- Main floor of a driverless vehicle with a robot arm on top, about 110 kg in all.
- Datum: plan centre, x forward.
- Above: six posts at x −215, 0, 200 and y ±100, each on an M8 screw from below; nine cased electronic units, each on two M4 screws.
- Below: a battery channel 152 mm wide on the centre line, to be joined permanently; two rear castors at (−230, ±165), four M6 each on 58 × 48 mm.
- Behind the channel, the strap that keeps the battery in hangs on two M6 screws at (−297, ±20).
- The mains earth wire ends on top at (−266, −104), in a toothed ring terminal under an M4 screw.
- At y ±144, x 148 to 299, front castor pads up to 64 mm wide rise and fall with their suspension through this level.
- A battery plug passes at x 22 to 66, y ±18, and motor leads at (−160, ±85).
- Ultrasonic sensors hang at (304, ±50) and (−304, ±92), and a camera 22 mm wide stands at the front, its back at x 331.
- Body covers: 700 × 432 mm outside, 3 mm wall.
- Load: up to 700 N at a rear castor.
- 50 a year.

The part is one flat plate with many openings, and steel lets the battery channel be welded on. It is laser-cut from 6 mm S235 and painted. Screw holes are made in a jig. The channel is welded along its outer sides in short runs, which stop clear of the motor leads' slots and the charger's screw holes: these begin only 1 mm and 2 mm from it.

The thickness comes from the threads: 6 mm gives an M6 castor screw six turns, so castors and units screw straight into the plate without nuts.

At 682 × 414 mm it stands 6 mm inside the body covers' inner faces. The windows for the castor pads leave 7 mm lengthwise and 3 mm sideways for the suspension's swing, with a strip of plate outside them that is 25 mm wide at its narrowest. The battery plug has a 46 × 38 mm window. The motor leads have 44 × 16 mm slots, large enough for an edge grommet.

Plain 9 mm holes pass the post screws, and 5 mm holes those of the body covers.

The part in CadQuery (millimetres):

```python
"""Deck."""

from math import cos, radians, sin
import cadquery as cq

SCREW_SINK = 0.3
BODY_L = 700
NOSE_BULGE = 5
CAMERA_SIZE = (25, 22, 86)
FRONT_CASTOR_X = 262
REAR_CASTOR_X = -230
REAR_CASTOR_Y = 165
CASTOR_PLATE = (74, 64, 8)
CASTOR_HOLES = (58, 48)
DECK_T = 6
DECK_SIZE = (682, 414, 52)
POST_XS, POST_Y = (-215, 0, 200), 100
POSTS = [(x, s * POST_Y) for x in POST_XS for s in (-1, 1)]
KEEL_FROM = -266
DOCK_X = 52
DOCK = (28, 36, 26)
DOCK_SCREW_Y = 26
DOCK_PIN_L = 16
STRAP_W = 120
STRAP_L = 54
PAD_SQUEEZED = 4
SWING_Y = 134
SWING_T = 20
FRONT_CASTOR_Y = SWING_Y + SWING_T / 2
NOSE_FROM = 148
PAD_TAIL_W = 40
PAD_PLAY = (7, 3)
COVER_SCREWS = [(x, s * y) for x, y in ((-110, 199), (135, 199), (212, 199), (330, 112), (330, 45), (-274, 199), (-330, 112), (-330, 45)) for s in (-1, 1)]
SONARS = [(x, y) for x, side in ((-304, 92), (304, 50)) for y in (-side, side)]
SONAR_PITCH = 26
SONAR_SCREWS = [(x, y + s * SONAR_PITCH / 2) for x, y in SONARS for s in (-1, 1)]
MOTOR_WAYS = [(-160, -85), (-160, 85)]
MOTOR_WAY = (44, 16)
EARTH_AT = (-266, -104)
EAR = 7
DECK_UNITS = {
    "Wheel controller": (-108, -118, 0, 140, 44, 50), "Safety controller": (100, -115, 0, 130, 70, 50),
    "Computer": (100, 115, 0, 140, 70, 45), "Light and sonar module": (-148, 120, 0, 76, 44, 35), "Router": (-40, 128, 0, 83, 25, 74),
    "Fuse block": (165, 0, 90, 120, 44, 40), "Wheel contactor": (232, -10, 90, 80, 56, 50), "Charger": (-224, 0, 90, 146, 76, 56), "Radio stop receiver": (-40, 16, 0, 70, 46, 32)}
METRIC = {2: (0.4, 2.4, 3.8, 1.5), 2.5: (0.45, 2.9, 4.5, 2), 3: (0.5, 3.4, 5.5, 2.5), 4: (0.7, 4.5, 7, 3), 5: (0.8, 5.5, 8.5, 4),
          6: (1, 6.6, 10, 5), 8: (1.25, 9, 13, 6), 10: (1.5, 11, 16, 8)}
SUNK_HEAD = 2.24  # ISO 10642


def ear_points(unit):
    x, y, angle, length, _, _ = unit
    reach, turn = length / 2 + EAR, radians(angle)
    return [(round(x + s * reach * cos(turn), 3), round(y + s * reach * sin(turn), 3)) for s in (-1, 1)]


def ears(units):
    return [point for unit in units.values() for point in ear_points(unit)]


STRAP_X = KEEL_FROM - PAD_SQUEEZED - STRAP_L / 2


def corners(at, length, width):
    return [(at[0] + sx * length / 2, at[1] + sy * width / 2) for sx in (-1, 1) for sy in (-1, 1)]


REAR_CASTORS = [(REAR_CASTOR_X, s * REAR_CASTOR_Y) for s in (-1, 1)]
STRAP_SCREWS, DOCK_SCREWS = [(STRAP_X, s * STRAP_W / 6) for s in (-1, 1)], [(DOCK_X, s * DOCK_SCREW_Y) for s in (-1, 1)]
CAMERA_BACK = BODY_L / 2 + NOSE_BULGE + 1 - CAMERA_SIZE[0]
BRACKET_SCREWS = [(CAMERA_BACK - 22, s * 8) for s in (-1, 1)]
M6_HOLES = [point for at in REAR_CASTORS for point in corners(at, *CASTOR_HOLES)] + STRAP_SCREWS
M4_HOLES = ears(DECK_UNITS) + DOCK_SCREWS + BRACKET_SCREWS + [EARTH_AT]


def rounded_plate(length, width, radius):
    return cq.Workplane("XY").rect(length, width).extrude(DECK_T).edges("|Z").fillet(radius)


def pad_window(dx=0, dy=0):
    """A castor pad, x as on the vehicle; with play added, its window in the deck."""
    length, width, _ = CASTOR_PLATE
    neck, front = FRONT_CASTOR_X - length / 2 - dx, FRONT_CASTOR_X + length / 2 + dx
    half = [(NOSE_FROM - dx, PAD_TAIL_W / 2 + dy), (neck - 10, PAD_TAIL_W / 2 + dy), (neck, width / 2 + dy), (front, width / 2 + dy)]
    points = [(x, -y) for x, y in half] + half[::-1]
    return cq.Workplane("XY").polyline(points).close().extrude(DECK_T).edges("|Z").fillet(6)


window = pad_window(*PAD_PLAY)
dock_window = rounded_plate(DOCK[0] + DOCK_PIN_L + 2, DOCK[1] + 2, 3)
camera_notch = rounded_plate(40, CAMERA_SIZE[1] + 8, 3)

blank = (
    rounded_plate(*DECK_SIZE)
    .cut(dock_window.translate((DOCK_X - DOCK_PIN_L / 2, 0, 0)))
    .cut(camera_notch.translate((CAMERA_BACK + 19, 0, 0)))
    .cut(window.translate((0, -FRONT_CASTOR_Y, 0)))
    .cut(window.translate((0, FRONT_CASTOR_Y, 0)))
)

result = (
    blank.faces(">Z").workplane(origin=(0, 0, DECK_T))
    .pushPoints(POSTS).hole(9)
    .pushPoints(COVER_SCREWS).hole(5)
    .pushPoints(SONARS).slot2D(18, 9).cutThruAll()
    .pushPoints(MOTOR_WAYS).slot2D(*MOTOR_WAY).cutThruAll()
    .pushPoints(SONAR_SCREWS).cskHole(METRIC[4][1], SUNK_HEAD * 4 + 2 * SCREW_SINK, 90)
    .pushPoints(M6_HOLES).hole(6)
    .pushPoints(M4_HOLES).hole(4)
)
```
